- Insulates the rear half of a six-tooth stator from its coils and carries the driver board. Datum: the stack's rear face; distances run rearward.
- Stack: 19.5 long, bore 16, outside 33.9. Teeth 4 wide, one at 0 degrees. Slots run from flats 8.6 mm from the axis to flats at 13.2, cut off at 14.6 radius; mouths 2, corners 0.4. Another insulator fills the front half.
- Magnet: 15.2 in diameter, turns inside, up to 5.5. Can: 34 bore.
- Coils: 52 turns of 0.3 wire on each tooth.
- Board: 33 in diameter, 1.6 thick, front face at 8. Three 1.8 holes on 14.4 radius at 60, 180 and 300 degrees.
- Three solder pins, 0.64 square × 9, on 14.4 radius at 0, 120 and 240 degrees, through the board.
- Up to 95 °C, and soldering heat at the pins.
- 50,000 a year.

One moulding does four jobs here: it lines the slots, keeps the wire in place, holds the solder pins and carries the board. PA6 with 30% glass stands the heat and stays stiff in thin walls.

The liners are 0.8 thick with 0.1 of play to the steel. They go 9.5 deep, just short of the stack's middle, and taper by half a degree to leave the mould. The end plate is 1 mm, with a 16.4 bore that clears the magnet by 0.6.

Guards 3 mm high stand on the plate inside and outside each coil, to keep the wire off rotor and can.

Three posts reach to 8 mm and set the board's height. Their 1.6 mm pegs pass through it and are hot-staked to 2.8 mm heads, so there are no screws. Between the posts, bosses 4.5 high hold the solder pins in round 0.75 mm seats, 3 deep. The pins' corners bite, and their ends stand 0.9 beyond the board for soldering.

The part in CadQuery (millimetres):

```python
"""Rear insulator."""

import math
import cadquery as cq

STATOR_Z, STATOR_D, STATOR_BORE, LAMINATION_T, LAMINATIONS = 49, 33.9, 16, 0.5, 39  # the die counts sheets to the stack's height, +-0.25
SLOTS, TOOTH_W, SHOE_AT, YOKE_AT, YOKE_R, SLOT_MOUTH, SLOT_R = 6, 4, 8.6, 13.2, 14.6, 2, 0.4
INSULATOR_D, INSULATOR_BORE, INSULATOR_T, LINER_T, LINER_L, LINER_PLAY, DRAFT = 33, 16.4, 1, 0.8, 9.5, 0.1, 0.5
GUARD_H, GUARD_T, INNER_GUARD_W, OUTER_GUARD_W = 3, 0.8, 7, 10
POSTS = 3
POST_R = 14.4
POST_AT = 60
POST_D = 3.4
PEG_D = 1.6
PEG_HEAD_D = 2.8
PEG_HEAD_H = 0.6
TERMINAL_AT = (240, 0, 120)
TERMINAL_SEAT_D = 0.75
TERMINAL_SEAT_L = 3
TERMINAL_BOSS_L = 4.5
STACK_L = LAMINATIONS * LAMINATION_T
BOARD_Z = 76.5
BOARD_T = 1.6
POST_L = BOARD_Z - STATOR_Z - STACK_L


def polar(r, angle):
    return r * math.cos(math.radians(angle)), r * math.sin(math.radians(angle))


def hexagon(apothem):
    """Closed corner points, with a flat on +x."""
    r = apothem / math.cos(math.pi / SLOTS)
    return [polar(r, (i + 0.5) * 360 / SLOTS) for i in range(SLOTS + 1)]


def slots(inset, radius):
    """The six winding slots, shrunk by inset all round; a tooth lies on +x."""
    room = (
        cq.Sketch()
        .polygon(hexagon(YOKE_AT - inset))
        .circle(YOKE_R - inset, mode="i")
        .polygon(hexagon(SHOE_AT + inset), mode="s")
    )
    for i in range(SLOTS // 2):  # each bar spans two opposite teeth
        room = room.rect(STATOR_D, TOOTH_W + 2 * inset, angle=i * 360 / SLOTS, mode="s")
    return room.vertices().fillet(radius).reset()


def slot_mouths():
    mouths = cq.Sketch()
    for i in range(SLOTS // 2):  # each bar spans two opposite mouths
        mouths = mouths.rect(2 * (SHOE_AT + 1) + STATOR_BORE / 3, SLOT_MOUTH, angle=(i + 0.5) * 360 / SLOTS)
    return mouths


def winding_frame():
    window, lined = slots(LINER_PLAY + LINER_T, SLOT_R / 2), LINER_PLAY + LINER_T
    mouths = slot_mouths()
    plate = (
        cq.Sketch()
        .circle(INSULATOR_D / 2)
        .circle(INSULATOR_BORE / 2, mode="s")
        .face(window, mode="s")
        .face(mouths, mode="s")
    )
    # liners of the slots
    liner = slots(LINER_PLAY, SLOT_R).face(window, mode="s").face(mouths, mode="s")
    liners = cq.Workplane("XY").placeSketch(liner).extrude(-LINER_L, taper=DRAFT)
    frame = cq.Workplane("XY").placeSketch(plate).extrude(INSULATOR_T).union(liners)
    # guards that keep the coils off rotor and can
    for r, width in (
        (SHOE_AT + lined - GUARD_T / 2, INNER_GUARD_W),
        (YOKE_AT - lined + GUARD_T / 2, OUTER_GUARD_W),
    ):
        frame = frame.union(
            cq.Workplane("XY", origin=(0, 0, INSULATOR_T))
            .polarArray(r, 0, 360, SLOTS)
            .rect(GUARD_T, width)
            .extrude(GUARD_H)
        )
    return frame


staked = True

insulator = winding_frame()
for start, length in (POST_AT, POST_L), (0, TERMINAL_BOSS_L):  # posts for the board, and between them bosses for the terminal pins
    insulator = insulator.union(
        cq.Workplane("XY", origin=(0, 0, INSULATOR_T))
        .polarArray(POST_R, start, 360, POSTS)
        .circle(POST_D / 2)
        .extrude(length - INSULATOR_T, taper=DRAFT)
    )
insulator = (
    insulator.copyWorkplane(cq.Workplane("XY", origin=(0, 0, TERMINAL_BOSS_L)))
    .pushPoints([polar(POST_R, a) for a in TERMINAL_AT])
    .hole(TERMINAL_SEAT_D, TERMINAL_SEAT_L)
)
insulator = insulator.union(
    cq.Workplane("XY", origin=(0, 0, POST_L))
    .polarArray(POST_R, POST_AT, 360, POSTS)
    .circle(PEG_D / 2)
    .extrude(BOARD_T + (0 if staked else PEG_HEAD_H * (PEG_HEAD_D / PEG_D) ** 2))
)
if staked:  # the pegs are hot-staked over the board
    insulator = insulator.union(
        cq.Workplane("XY", origin=(0, 0, POST_L + BOARD_T))
        .polarArray(POST_R, POST_AT, 360, POSTS)
        .circle(PEG_HEAD_D / 2)
        .extrude(PEG_HEAD_H)
    )

result = insulator
```
